- One of two upright plates that hold a quadcopter's nose camera between them.
- Datum: x fore and aft from the craft's centre (nose negative), y up from the lower deck's top face.
- Lower deck 1.5 mm thick; upper deck 2 mm thick, its underside at y 29.5. Both have slots for this plate, 5.85 x 1.75 mm, centred at x -60.4 and -38.4.
- Camera: 19 mm wide, 7 g, with an M2 thread in its side at (-53.5, 18.5). It turns there from level to 40° up and must stay where it is set.
- Standoffs beside the nose leave room back from x -65.3.
- A crash at 200 g puts 14 N on the pair.
- Low weight matters; the router takes no carbon or glass-epoxy laminate.
- 4,000 a year.

With 7 N a plate at worst, stiffness and weight matter more than strength. I route it from 1.5 mm PA6-GF30, which is light and gives in a crash without cracking early.

Two tabs at the top and two at the bottom drop into the decks' slots, so the plate needs no screws of its own: the decks trap it when they are bolted up. The tabs are 5.6 mm long and as high as each deck is thick, with 0.5 mm bevels to find the slots. Round reliefs of 0.6 mm radius at their roots let the shoulders sit flat on the decks.

The camera's screw passes a 2.1 mm hole and clamps the plate against the camera's side, and that friction holds the tilt. A spare hole and a short slanted slot lie near it. The rear edge is cut back to x -47.2 at camera height, which saves weight. The front edge at -64.8 clears the standoffs by 0.5 mm.

The part in CadQuery (millimetres):

```python
"""Camera plate. Flat: x runs fore and aft from the craft's centre, nose negative, and y up from the lower deck's top face."""

import cadquery as cq

SIDES = (1, -1)
PLATE_T, ARM_T, CHEEK_T = 2, 5, 1.5
DECK_T = 1.5
Z_NOSE = 3  # the lower deck's underside, over the floor
Z_ARM = Z_NOSE + DECK_T
Z_TAIL = Z_ARM + ARM_T
Z_DECK = Z_TAIL + DECK_T
SHORT_POST = 23
Z_TOP = Z_DECK + SHORT_POST
LONG_POST = Z_TOP - Z_ARM
M2_HOLE = 2.1
CAMERA_Y = -53.5
CAMERA_Z = 23
TAB_Y = (-60.4, -38.4)
TAB_W = 5.6
TAB_LEAD = 0.5
RELIEF_R = 0.6  # for a 1 mm cutter, which also fits the narrow slot
CHEEK_FRONT = [(-64.8, LONG_POST), (-64.8, 17), (-62.2, 12.7), (-64.8, 8.5), (-64.8, 0)]
CHEEK_BACK = [(-34, 0), (-34, 4), (-36.5, 8.5), (-47.2, 13.3), (-47.2, 19.5), (-36.5, 24), (-34, 26), (-34, LONG_POST)]
CHEEK_HOLE, CHEEK_SLOT = (-59.8, 18.5), (-55.3, 14.2, 3.4, 1.8, 65)  # spare camera hole: place; slot, too narrow for an M2 screw: place, length, width, slant


def both_halves(half):
    return half + [(-x, y) for x, y in reversed(half) if x]


*slot_at, slot_l, slot_w, slant = CHEEK_SLOT
plate = (
    cq.Workplane("XY")
    .polyline(CHEEK_FRONT + CHEEK_BACK)
    .close()
    .extrude(CHEEK_T)
    .edges("|Z")
    .filter(lambda e: 1 < e.Center().y < LONG_POST - 1)
    .fillet(2)
)

for side, length in zip(SIDES, (PLATE_T, DECK_T)):
    root, end = side * LONG_POST / 2, side * (LONG_POST / 2 + length)
    tab = (
        cq.Workplane("XY")
        .polyline(both_halves([(TAB_W / 2, root), (TAB_W / 2, end - side * TAB_LEAD), (TAB_W / 2 - TAB_LEAD, end)]))
        .close()
        .extrude(CHEEK_T)
    )
    for y in TAB_Y:
        plate = plate.union(tab.translate((y, LONG_POST / 2, 0)))

reliefs = (
    cq.Workplane("XY")
    .pushPoints([(y + side * (TAB_W / 2 + RELIEF_R), root) for y in TAB_Y for side in SIDES for root in (0, LONG_POST)])
    .circle(RELIEF_R)
    .extrude(CHEEK_T)
)
holes = (
    cq.Workplane("XY")
    .pushPoints([(CAMERA_Y, CAMERA_Z - Z_ARM), CHEEK_HOLE])
    .circle(M2_HOLE / 2)
    .extrude(CHEEK_T)
)
slot = cq.Workplane("XY").center(*slot_at).slot2D(slot_l, slot_w, slant).extrude(CHEEK_T)

result = plate.cut(reliefs).cut(holes).cut(slot)
```
